In a servo motor, the front ball bearing sits in a bored boss, and something must keep its outer ring from backing out. Datum: shaft axis and the boss's open face, with the bearing flush in it.
- Outer ring: 52 mm outside, its flat face from 44 to 51.4 mm across.
- Inner ring, turning: up to 33.6 mm across; the shaft's collar behind it is 31 mm.
- Boss: four M3 threads at radius 29.7, at 45° and every 90°, for cap screws with 3 mm heads.
- Potted windings surround the place at radius 34.5, and the spinning rotor starts 7.3 mm from the face.
- Push on the ring: 98 N.
- Dry inside, but stored before assembly; 20,000 a year.

98 N over four screws is 25 N each, so a flat stamping of 1.5 mm DC01 does it, zinc plated against rust in store. With the 3 mm heads it takes 4.5 of the 7.3 mm before the rotor.

The bore is 45 mm. It laps the outer ring's face by 3.2 mm all round and stays 5.7 mm clear of the inner ring.

The screws lie outside the bearing, so the plate needs width only there. Its edge runs at radius 29, and four ears of 3.8 mm radius reach out to 33.5, 1 mm inside the windings. Each ear leaves 2.1 mm of steel round its 3.4 mm hole, more than the sheet's thickness, so the punch doesn't tear it. Fillets of 2 mm join ears and rim.

The part in FreeCAD (millimetres):

```python
"""Bearing retainer."""

import FreeCAD as App
import Part
from FreeCAD import Vector
from math import acos, cos, degrees, radians, sin

CLEARANCE = {2.5: 2.9, 3: 3.4, 4: 4.5, 6: 6.6}
MOUNT_ANGLE = 45
RETAINER_R, RETAINER_T, RETAINER_BORE, RETAINER_EAR, RETAINER_M = 29.7, 1.5, 45, 3.8, 3


def polar(r, angle):
    return Vector(r * cos(radians(angle)), r * sin(radians(angle)), 0)


def circle_of(r, count, first):
    return [polar(r, first + 360 / count * k) for k in range(count)]


def toward(centre, point, r):
    return centre + (point - centre).normalize() * r


RETAINER_SCREWS = circle_of(RETAINER_R, 4, MOUNT_ANGLE)


def retainer_outline():
    rim = RETAINER_R - 0.7
    fillet = 2
    # angle between an ear and the centres of the fillets beside it
    a, b, c = rim + fillet, RETAINER_R, RETAINER_EAR + fillet
    spread = degrees(acos((a**2 + b**2 - c**2) / (2 * a * b)))

    edges = []
    for k, ear in enumerate(RETAINER_SCREWS):
        angle = MOUNT_ANGLE + 90 * k
        before, after = polar(a, angle - spread), polar(a, angle + spread)
        p1, p2 = polar(rim, angle - spread), toward(ear, before, RETAINER_EAR)
        p3, p4 = toward(ear, after, RETAINER_EAR), polar(rim, angle + spread)
        edges += [
            Part.Arc(p1, toward(before, (p1 + p2) * 0.5, fillet), p2).toShape(),
            Part.Arc(p2, polar(RETAINER_R + RETAINER_EAR, angle), p3).toShape(),
            Part.Arc(p3, toward(after, (p3 + p4) * 0.5, fillet), p4).toShape(),
            Part.Arc(p4, polar(rim, angle + 45), polar(rim, angle + 90 - spread)).toShape(),
        ]
    return Part.Face(Part.Wire(edges))


thickness = RETAINER_T

plate = retainer_outline().extrude(Vector(0, 0, thickness))
plate = plate.cut(Part.makeCylinder(RETAINER_BORE / 2, thickness + 2, Vector(0, 0, -1)))
for screw in RETAINER_SCREWS:
    plate = plate.cut(Part.makeCylinder(CLEARANCE[RETAINER_M] / 2, thickness + 2, screw - Vector(0, 0, 1)))

result = plate
Part.show(result)
```
